Design the ring at the front of an actuator that centres it in the machine's 80 mm bore, 4 mm deep, holds the rod's scraper and seal, and keeps the rod bush in place. Taking the mounting face as datum, the front head has an 80 mm recess 3 mm deep, three M4 holes, 11 deep, in its floor on a 33.5 mm radius at 30, 150 and 270 degrees, a 60.2 mm step 1.5 mm deeper for a 56 x 2 O-ring, and a 55 mm bore in which the bush's front face lies 8.5 mm down; the rod is 39.95 mm, the press-in scraper 40 x 48 x 4, and the U-cup 40 x 48 x 5.8, for a groove 6.3 long. Rod drag pushes the bush forward with up to 370 N, the area is hosed daily, and 500 rings are made a year.

Three seats must share one axis: pilot, scraper and rod seal. Turning them in one chucking gives that, from 316 hollow bar, which stands daily hosing without paint.

The flange is 79.94 mm across and 6 mm thick, half in the head and half in the machine's bore. A 54.8 mm boss runs back to the bush, 11.5 mm behind the front. The U-cup's groove is open at the rear, so the seal is pushed straight in and the bush closes it. A 1.2 mm web parts seal from scraper; its 40.6 mm bore stays 0.3 mm off the rod all round.

The boss also lies inside the O-ring, which the flange squeezes in the head's step. That puts all three screws outside the seal. They are button heads, ISO 7380 M4 x 12, whose heads are only 2.2 mm high and sink in 8.2 mm counterbores, 2.5 deep, clear of the machine. Drag loads each by only 370 / 3 = 123 N.

The model, in CadQuery:

```python
"""Pilot ring. Centres the actuator in its mount, carries scraper and seal, and keeps the bush in the head; z = 0 is its front, 3 mm ahead of the mounting face, from which X_BUSH is measured."""

import math
import cadquery as cq

SLIP = 0.06  # spigots, off the shaft
EDGE = 0.5  # lead-in chamfer
M4 = (4, 0.7)
CLEARANCE = {M4: 4.5}
PILOT_D, PILOT_PROUD = 80, 3
PILOT_SUNK, PILOT_BORE = 3, 40.6
PILOT_SCREW_R, PILOT_SCREW_ANGLES = 33.5, (30, 150, 270)
PILOT_SCREWS = [(PILOT_SCREW_R * math.cos(math.radians(a)), PILOT_SCREW_R * math.sin(math.radians(a))) for a in PILOT_SCREW_ANGLES]
PILOT_SINK_D, PILOT_SINK = 8.2, 2.5
SCRAPER_D = 48
SCRAPER_H = 4
SEAL_D = 48
SEAL_GROOVE = 6.3
SEAL_WEB, GLAND_PLAY = 1.2, 0.2  # wall between scraper and seal; the boss's play in the head's bore, on the diameter
BUSH_D = 55
X_BUSH = PILOT_PROUD - SCRAPER_H - SEAL_WEB - SEAL_GROOVE

back, boss, end = -PILOT_PROUD - PILOT_SUNK, BUSH_D - GLAND_PLAY, X_BUSH - PILOT_PROUD
rim = (PILOT_D - SLIP) / 2

ring = (
    cq.Workplane("XZ")
    .polyline([
        (SCRAPER_D / 2, -0.3), (SCRAPER_D / 2 + 0.3, 0),
        (rim - EDGE, 0), (rim, -EDGE),
        (rim, back + EDGE), (rim - EDGE, back),
        (boss / 2, back),
        (boss / 2, end + EDGE), (boss / 2 - EDGE, end),
        (SEAL_D / 2 + EDGE, end), (SEAL_D / 2, end + EDGE),
        (SEAL_D / 2, end + SEAL_GROOVE), (PILOT_BORE / 2, end + SEAL_GROOVE),
        (PILOT_BORE / 2, -SCRAPER_H), (SCRAPER_D / 2, -SCRAPER_H),
    ])
    .close()
    .revolve(360, (0, 0, 0), (0, 1, 0))
    .faces(">Z")
    .workplane(origin=(0, 0, 0))
    .pushPoints(PILOT_SCREWS)
    .cboreHole(CLEARANCE[M4], PILOT_SINK_D, PILOT_SINK)
)

result = ring
```
